Body of a slide-in fan tray for a switch; 4,000 a year. Datum: x from mid-width, y back from the front, z down from the top.

- Bay: guides take 146 × 42.4 mm; beyond y 420 only x −53 to 73. Mouth 45.6 mm high. Depth to y 590.
- Front: stops on the chassis beside the mouth, 177.8 mm long at most. Captive screws at x ±81 in 5.5 mm holes, lamp at x −53 in 5 mm, all at z 21.2; 100 N pull on one screw.
- Four 120 × 38 mm fans below the top, intakes up: x 10; y 79, 206, 333, 466.5. Countersunk 5 mm screws with 6.8 mm heads, on 105 mm squares. The first emerges turning, its blades 3.5 mm below its intake face and 8 mm above its open outlet.
- Upright board, front at y 398.4: M3 screws at x −26 and 50, z 18.1; x −65.5, z 7.2 and 35.2. Its connector, x −61.5, mouth y 413.5, takes 50 N forward and needs steering in.
- Earthing strips, 2.7 mm high, above and below, y 5 to 21; pressed about half at most.

One sheet of galvanised steel, 1.2 mm thick, is punched on a turret and folded on a brake. It needs no welding and no plating afterwards.

The deck carries the fans. Its countersinks are 0.85 mm deep, so the screw heads stay below the sliding surface. Three intakes are open octagons; the first has a guard of 4 mm square holes at 5.5 mm pitch. The blades turn 4.7 mm below the deck's top, and ISO 13857 asks for 2 mm behind square holes of this size; behind 11 mm holes it asks for 80 mm, and a fingertip would reach the blades. The small holes open 53% of the sheet, where 11 mm holes at 13 mm pitch would open 72%. The same fan is open below, where a hand under the tray meets the blades 8 mm in. It needs a second guard there, a 1.2 mm sheet with 6 mm square holes at 7.5 mm pitch, which need 5 mm; it fits in the 3.2 mm between the fan and the tray's lower edge, on four more of the countersunk fan screws. The first fan's flow must be measured with both guards. The second guard is a piece of its own, not in the model below, and is asked of the fans' designer; until it is fitted, the turning blades can be touched from below.

The face folds down from the deck. A return flange closes its lower edge, and two cheeks take rivets into the side walls, so a pull on one screw enters at both edges.

Two tabs cut from the third fan's intake hold the board at x −26 and 50. Two lugs on the left wall hold it above and below the connector, 25 N on each. Between them the wall runs on as a nose, bent in 25 degrees, which steers the tray from 4.4 mm aside and reaches past the connector's mouth.

Skids 1.4 mm high on both side walls keep the lower strip from being pressed beyond 48%.

CAD program (CadQuery, mm):

```python
"""Carrier. Here z runs up, and the deck's top is at z = 45.1: the brief's z is 45.1 less this one. x and y are the brief's."""

import math

import cadquery as cq

STRIP_H = 2.7
T, BEND_R, RELIEF = 1.2, 1.2, 1.6
OUT_R = BEND_R + T
BODY_W, BODY_H, LENGTH = 146, 42.4, 531
BOTTOM, MID, TOP = STRIP_H, STRIP_H + BODY_H / 2, STRIP_H + BODY_H
LEFT, RIGHT, REAR_LEFT = -BODY_W / 2, BODY_W / 2, -53
FACE_W, EAR_H, EAR_W, EAR_R = 174, 43.6, 13, 1
FOLD_W = BODY_W - 2 * T - 0.4  # the face's punch passes between the side walls
WALL_Y, STEP_Y, REAR_WALL_Y = 4.4, 396, 410
RETURN_L, CHEEK_X, CHEEK_Y, CHEEK_H = 21, RIGHT - T - 0.1, 6, 12
RETURN_W = 2 * (CHEEK_X - OUT_R)
RIVET_HOLE = 3.1
RIVET_HEAD = 6
RIVET_Y = (CHEEK_Y + RETURN_L) / 2
RIVET_Z = 9.8
SKID_H, SKID_END, RAMP_L = 1.4, 24, 10
CORNER_DROP = 2.8  # the side walls close their corners from this depth on
TAB_X, TAB_W, TAB_H, TAB_HOLE_Z = (-26, 50), 10, 23, 27  # height and hole
LIP_X, LIP_W, LIP_H = -57.5, 9, 5  # height
SLOT_X, SLOT_Y = REAR_LEFT + 3, 398  # relief between the lip and the rear left wall
LUG_PITCH, LUG_W, LUG_L, LUG_HOLE_X = 28, 8.8, 12, -65.5
LUG_Z = (MID - LUG_PITCH / 2, MID + LUG_PITCH / 2)
NOSE_Y, NOSE_H, NOSE_L, NOSE_ANGLE, NOSE_CHAMFER = 406, LUG_PITCH - LUG_W - 2 * RELIEF, 10, 25, 4
REAR_CHAMFER, DRIVER_HOLE = 15, 8  # the rear left wall's corner, and the rear wall's holes for a driver
FAN_HOLES = 105
FAN_X, FAN_Y, FAN_TOP = 10, (79, 206, 333, 466.5), TOP - T
OPENING, OPENING_CORNER = 115, 23
GUARD_HOLE, GUARD_PITCH = 4, 5.5  # too small for a fingertip: the blades turn 4.7 mm below the deck's top
GUARD_ROWS = (11, 13, 15, 17, 19, *[21] * 11, 19, 17, 15, 13, 11)
SINK_D = 7
SINK_HOLE = 5.3
FAN_SCREWS = [(FAN_X + i * FAN_HOLES / 2, y + j * FAN_HOLES / 2) for y in FAN_Y for j in (-1, 1) for i in (-1, 1)]
SCREW_X = 81
FERRULE_HOLE = 5.5
LAMP_X = -53
LAMP_HOLE = 5
BOARD_T, BOARD_Y, BOARD_H = 1.6, STEP_Y + OUT_R, LUG_PITCH + LUG_W
BOARD_REAR = BOARD_Y + BOARD_T
BOARD_SCREWS = [(x, TAB_HOLE_Z) for x in TAB_X] + [(LUG_HOLE_X, z) for z in LUG_Z]
NUT_HOLE = 4.2
LIP_Y = BOARD_REAR + 0.5
DECK = [(-FOLD_W / 2, OUT_R), (FOLD_W / 2, OUT_R), (FOLD_W / 2, WALL_Y - RELIEF), (RIGHT - OUT_R, WALL_Y - RELIEF),
        (RIGHT - OUT_R, LENGTH - OUT_R), (REAR_LEFT + OUT_R, LENGTH - OUT_R), (REAR_LEFT + OUT_R, REAR_WALL_Y),
        (SLOT_X, REAR_WALL_Y), (SLOT_X, SLOT_Y), (LIP_X + LIP_W / 2, SLOT_Y),
        (LIP_X + LIP_W / 2, LIP_Y - BEND_R), (LIP_X - LIP_W / 2, LIP_Y - BEND_R), (LIP_X - LIP_W / 2, STEP_Y),
        (LEFT + OUT_R, STEP_Y), (LEFT + OUT_R, WALL_Y - RELIEF), (-FOLD_W / 2, WALL_Y - RELIEF)]
WALL_FRONT = [(SKID_END + RAMP_L, BOTTOM), (SKID_END, BOTTOM - SKID_H), (CHEEK_Y, BOTTOM - SKID_H),
              (T + 0.3, BOTTOM + OUT_R), (T + 0.3, MID), (WALL_Y, MID), (WALL_Y, TOP - OUT_R)]
WALL_REAR = [(LENGTH - OUT_R, TOP - OUT_R), (LENGTH - OUT_R, TOP - CORNER_DROP), (LENGTH, TOP - CORNER_DROP), (LENGTH, BOTTOM)]
NOSE_SLIT = [(STEP_Y, NOSE_H / 2 + RELIEF), (STEP_Y - RELIEF, NOSE_H / 2 + RELIEF), (STEP_Y - RELIEF, NOSE_H / 2), (NOSE_Y, NOSE_H / 2)]
WALL_STEP = [(STEP_Y, TOP - OUT_R), *[(y, MID + z) for y, z in NOSE_SLIT], *[(y, MID - z) for y, z in NOSE_SLIT[::-1]],
             (STEP_Y, MID - BOARD_H / 2), (STEP_Y - RAMP_L, BOTTOM)]
WALLS = [  # outer face, way to the inside, ends of the fold, outline
    (REAR_LEFT, 1, (REAR_WALL_Y, LENGTH - OUT_R),
     [(REAR_WALL_Y + REAR_CHAMFER, BOTTOM), (REAR_WALL_Y, BOTTOM + REAR_CHAMFER), (REAR_WALL_Y, TOP - OUT_R)] + WALL_REAR),
    (LEFT, 1, (WALL_Y, STEP_Y), WALL_FRONT + WALL_STEP),
    (RIGHT, -1, (WALL_Y, LENGTH - OUT_R), WALL_FRONT + WALL_REAR)]
CROSS_FLANGES = [  # outer face, way to the inside, middle, width, height: board lip, two board tabs, rear wall
    (LIP_Y + T, -1, LIP_X, LIP_W, LIP_H),
    *[(BOARD_Y - T, 1, x, TAB_W, TAB_H) for x in TAB_X],
    (LENGTH, -1, FAN_X, RIGHT - REAR_LEFT - 2 * OUT_R, BODY_H - T)]
TAB_ROOT = BOARD_Y + BEND_R


def fold(plane, width):
    """A right-angle fold along the plane's normal; its outer corner is the origin, its legs run along x and -y."""
    k = math.sqrt(0.5)
    return (
        cq.Workplane(plane)
        .workplane(offset=-width / 2)
        .moveTo(0, -OUT_R)
        .threePointArc((OUT_R * (1 - k), -OUT_R * (1 - k)), (OUT_R, 0))
        .lineTo(OUT_R, -T)
        .threePointArc((OUT_R - BEND_R * k, -OUT_R + BEND_R * k), (T, -OUT_R))
        .close()
        .extrude(width)
    )


def section(origin, inward, up=(0, 0, 1)):
    """The plane across a fold, with x toward its inside."""
    return cq.Plane(origin, inward, cq.Vector(inward).cross(cq.Vector(up)))


def face_plate(ear_gap, middle_h):
    """The face between its folds, with an ear at each end."""
    plane = cq.Workplane("XZ", origin=(0, 0, MID))
    return (
        plane.rect(FACE_W, EAR_H).extrude(-T)
        .edges("|Y").fillet(EAR_R)
        .cut(plane.rect(FACE_W - 2 * EAR_W, EAR_H).extrude(-T))
        .union(plane.rect(FACE_W - 2 * EAR_W, middle_h - 2 * ear_gap).extrude(-T))
        .union(plane.center(0, middle_h / 4).rect(FOLD_W, middle_h / 2).extrude(-T))
        .union(plane.rect(RETURN_W, middle_h).extrude(-T))
        .cut(plane.pushPoints([(-SCREW_X, 0), (SCREW_X, 0)]).circle(FERRULE_HOLE / 2).extrude(-T))
        .cut(plane.pushPoints([(LAMP_X, 0)]).circle(LAMP_HOLE / 2).extrude(-T))
    )


def nose():
    """The end of the left wall, bent inward past the header's mouth."""
    bend = math.radians(NOSE_ANGLE)

    def at(radius, angle, length=0):
        """A point of the bend, or so far along the straight end after it."""
        return (-radius * math.cos(angle) + length * math.sin(angle),
                radius * math.sin(angle) + length * math.cos(angle))

    return (
        cq.Workplane("XY", origin=(LEFT + OUT_R, NOSE_Y, MID - NOSE_H / 2))
        .moveTo(-OUT_R, 0)
        .threePointArc(at(OUT_R, bend / 2), at(OUT_R, bend))
        .lineTo(*at(OUT_R, bend, NOSE_L))
        .lineTo(*at(BEND_R, bend, NOSE_L))
        .lineTo(*at(BEND_R, bend))
        .threePointArc(at(BEND_R, bend / 2), (-BEND_R, 0))
        .close()
        .extrude(NOSE_H)
        .faces(">Y").edges("#Z").chamfer(NOSE_CHAMFER)
    )


def on_wall(side):
    """A rivet's place on the left or right wall, with z outward."""
    return cq.Plane((side * RIGHT, RIVET_Y, RIVET_Z), (0, 1, 0), (side, 0, 0))


guard = [(FAN_X + (i - (holes - 1) / 2) * GUARD_PITCH, FAN_Y[0] + row * GUARD_PITCH)
         for row, holes in enumerate(GUARD_ROWS, -(len(GUARD_ROWS) // 2)) for i in range(holes)]
carrier = (
    cq.Workplane("XY", origin=(0, 0, FAN_TOP))
    .polyline(DECK).close().extrude(T)
    .pushPoints(guard).rect(GUARD_HOLE, GUARD_HOLE).cutBlind(T)
    # the board tabs are cut from the third opening, with a relief on each side
    .pushPoints([(x, TAB_ROOT - TAB_H) for x in TAB_X]).rect(TAB_W + 2 * RELIEF, 2 * TAB_H).cutBlind(T)
    .pushPoints([(x + i * (TAB_W + RELIEF) / 2, TAB_ROOT) for x in TAB_X for i in (-1, 1)]).rect(RELIEF, T).cutBlind(T)
)
octagon = (
    cq.Workplane("XY")
    .box(OPENING, OPENING, T, centered=(True, True, False))
    .edges("|Z").chamfer(OPENING_CORNER)
)
for y in FAN_Y[1:]:
    carrier = carrier.cut(octagon.translate((FAN_X, y, FAN_TOP)))
carrier = (
    carrier.faces(">Z").workplane(origin=(0, 0, TOP))
    .pushPoints(FAN_SCREWS).cskHole(SINK_HOLE, SINK_D, 90, T)
)

# side walls
for x, inward, (y0, y1), outline in WALLS:
    carrier = (
        carrier
        .union(fold(section((x, (y0 + y1) / 2, TOP), (inward, 0, 0)), y1 - y0))
        .union(cq.Workplane("YZ", origin=(x, 0, 0)).polyline(outline).close().extrude(inward * T))
    )
carrier = carrier.union(nose())
for z in LUG_Z:
    carrier = (
        carrier
        .union(fold(section((LEFT, BOARD_Y, z), (1, 0, 0), up=(0, 1, 0)), LUG_W))
        .union(cq.Workplane("XY", origin=(LEFT + OUT_R, BOARD_Y - T, z))
               .box(LUG_L - OUT_R, T, LUG_W, centered=(False, False, True)))
    )

# tabs, lip and rear wall
for y, inward, x, width, height in CROSS_FLANGES:
    carrier = (
        carrier
        .union(fold(section((x, y, TOP), (0, inward, 0)), width))
        .union(cq.Workplane("XY", origin=(x, y + inward * T / 2, TOP - height))
               .box(width, T, height - OUT_R, centered=(True, True, False)))
    )
carrier = (
    carrier
    .cut(cq.Workplane("XZ", origin=(0, BOARD_Y, 0)).pushPoints(BOARD_SCREWS).circle(NUT_HOLE / 2).extrude(T))
    .cut(cq.Workplane("XZ", origin=(0, LENGTH, 0))
         .pushPoints([(x, TAB_HOLE_Z) for x in TAB_X]).circle(DRIVER_HOLE / 2).extrude(T))
)

# face and return flange
carrier = (
    carrier
    .union(fold(section((0, 0, TOP), (0, 1, 0)), FOLD_W))
    .union(face_plate(T / 2, BODY_H - 2 * OUT_R))
    .union(fold(section((0, 0, BOTTOM), (0, 1, 0), up=(0, 0, -1)), RETURN_W))
    .union(cq.Workplane("XY", origin=(0, OUT_R, BOTTOM))
           .box(RETURN_W, RETURN_L - OUT_R, T, centered=(True, False, False)))
)
for side in (-1, 1):
    carrier = (
        carrier
        .union(fold(section((side * CHEEK_X, RIVET_Y, BOTTOM), (-side, 0, 0), up=(0, 0, -1)), RETURN_L - CHEEK_Y))
        .union(cq.Workplane("XY", origin=(side * (CHEEK_X - T / 2), RIVET_Y, BOTTOM + OUT_R))
               .box(T, RETURN_L - CHEEK_Y, CHEEK_H - OUT_R, centered=(True, True, False)))
        .copyWorkplane(cq.Workplane(on_wall(side)))
        .pushPoints([(0, 0)]).cskHole(RIVET_HOLE, RIVET_HEAD, 120, 3 * T)
    )

result = carrier
```
